Our crusher's feed plate is 20 mm thick, slopes at 45° and spans 1480 mm between the housing's side walls. Over its 719 mm of length nothing supports it from below, and it needs a stiffener across the middle.

Full of stone, the plate carries about 1.6 t, which is some 11 kN square to the slope; count half of that on the stiffener. Lumps of up to 300 mm, about 70 kg, also land on the plate.

The stiffener goes on the underside, 337 mm down the slope from the plate's upper edge. There the side walls reach 130 mm below the plate, measured square to it, and the stiffener's ends must lie wholly against them. The nearest liner nuts are centred 47 mm further up the slope and must stay free for a socket. The underside is open to the weather but sees no stone. Plan for 100 a year.

Depth stiffens a plate far more cheaply than thickness, so I stand a flat rib on edge under it, from wall to wall. The side walls allow 130 mm. I use 126 mm, which leaves a few millimetres of wall beyond the rib's ends for the weld.

At 12 mm thick the rib alone has a second moment of 12 x 126³ / 12 = 2.0 million mm⁴. A 300 mm strip of the feed plate has 0.2 million, a tenth of that. With 5.5 kN spread over 1480 mm the bending is about 1.0 kN m, and on the rib's 31,750 mm³ that makes 32 MPa, even without the plate's help. The blows of falling lumps come on top and are still to be tested.

Under load the rib's free edge is stretched at mid-span, so it won't buckle there and needs no flange. The part is a laser-cut rectangle of S355, welded to the plate and both walls. Its face stays 47 mm from the nearest nuts' centres.

The part in CadQuery (millimetres):

```python
"""Feed rib."""

import cadquery as cq

WALL_IN = 740
FEED_RIB = (126, 12)

width, thickness = FEED_RIB

result = cq.Workplane("XY").box(
    2 * WALL_IN, width, thickness, centered=(True, False, False)
).translate((0, -width, 0))
```
